- Terminal for the earth wires of 42 branch circuits in a lighting panelboard. Each wire is 12 AWG: 3.3 mm², about 2.1 mm across.
- Up to two wires may share a terminal.
- It is fixed to the bare galvanised back of the box through two holes for M4 screws, 79.4 mm apart on a vertical line. The point midway between them is the datum. The screws' heads are 8 mm across.
- Our standard terminal screw is 1/4-28 (pitch 0.907 mm) with a 7.4 mm head, driven from the front.
- Wires come from the left. The box's side wall is 22.5 mm to the right of the datum.
- Current flows only in a fault, until a breaker opens.
- Dry indoor air.
- Yearly need: 12,000.

Two wires to a terminal turn 42 circuits into 21 ways. A 5.3 mm cross bore takes two 12 AWG wires side by side, 4.2 mm together.

The bar is 8.5 × 15 mm aluminium, sawn to 183.7 mm, drilled, tapped and tinned for its contact with copper and zinc.

**Pitch:** 7.94 mm leaves 0.54 mm between the 7.4 mm screw heads. There are 23 places at this pitch. The fifth on either side of the middle is a 4.5 mm fixing hole, which matches the box's 79.4 mm spacing and leaves 21 ways. The 8 mm fixing heads clear the next terminal heads by 0.24 mm.

**Height:** the bore's axis is 8 mm above the sole. Over the bore 4.35 mm of metal remains, or 4.8 turns of thread.

**Section:** at a way, 127.5 − 45 − 27.6 = 55 mm² is left, over sixteen times one wire's copper, so a branch fault heats the wire long before the bar.

The part in build123d (millimetres):

```python
"""Ground bar. Each of its 21 ways takes one or two earth wires of 14 or 12 AWG."""

from build123d import *

SIDES = (-1, 1)
M4_CLEAR = 4.5
GROUND_PITCH = 7.94
GROUND_WAYS = 23
GROUND_FIXING = 5
GROUND_YS = [k * GROUND_PITCH for k in range(-(GROUND_WAYS // 2), GROUND_WAYS // 2 + 1) if abs(k) != GROUND_FIXING]
GROUND_SPAN = 2 * GROUND_FIXING * GROUND_PITCH
BAR_WIDTH, BAR_HEIGHT, BAR_BORE, BAR_BORE_HEIGHT, BAR_END = 8.5, 15, 5.3, 8, 4.5
TERMINAL_D = 6.35
TERMINAL_DEEP = 7.6


def patch(x0, x1, y0, y1, z=0):
    with BuildSketch(Plane.XY.offset(z)) as sketch:
        with Locations(((x0 + x1) / 2, (y0 + y1) / 2)):
            Rectangle(abs(x1 - x0), abs(y1 - y0))
    return sketch.sketch


def discs(points, d, plane=Plane.XY):
    with BuildSketch(plane) as sketch:
        with Locations(*points):
            Circle(d / 2)
    return sketch.sketch


def level(z):
    return Plane.XY.offset(z)


def pierce(sketch, reach=200):
    extrude(sketch, reach, both=True, mode=Mode.SUBTRACT)


def terminal_bar(ways, y0, y1, fixings):
    """Extruded bar with a cross bore for 14 to 6 AWG and a 1/4-28 screw at each way. The bar keeps 55 mm2 at a way."""
    with BuildPart() as part:
        extrude(patch(-BAR_WIDTH / 2, BAR_WIDTH / 2, y0, y1), BAR_HEIGHT)
        pierce(discs([(y, BAR_BORE_HEIGHT) for y in ways], BAR_BORE, Plane.YZ))
        extrude(discs([(0, y) for y in ways], TERMINAL_D, level(BAR_HEIGHT)), -TERMINAL_DEEP, mode=Mode.SUBTRACT)
        for y in fixings:
            pierce(discs([(0, y)], M4_CLEAR))
    return part.part


GROUND_LAYOUT = (GROUND_YS, GROUND_YS[0] - BAR_END, GROUND_YS[-1] + BAR_END, [end * GROUND_SPAN / 2 for end in SIDES])

result = terminal_bar(*GROUND_LAYOUT)
```
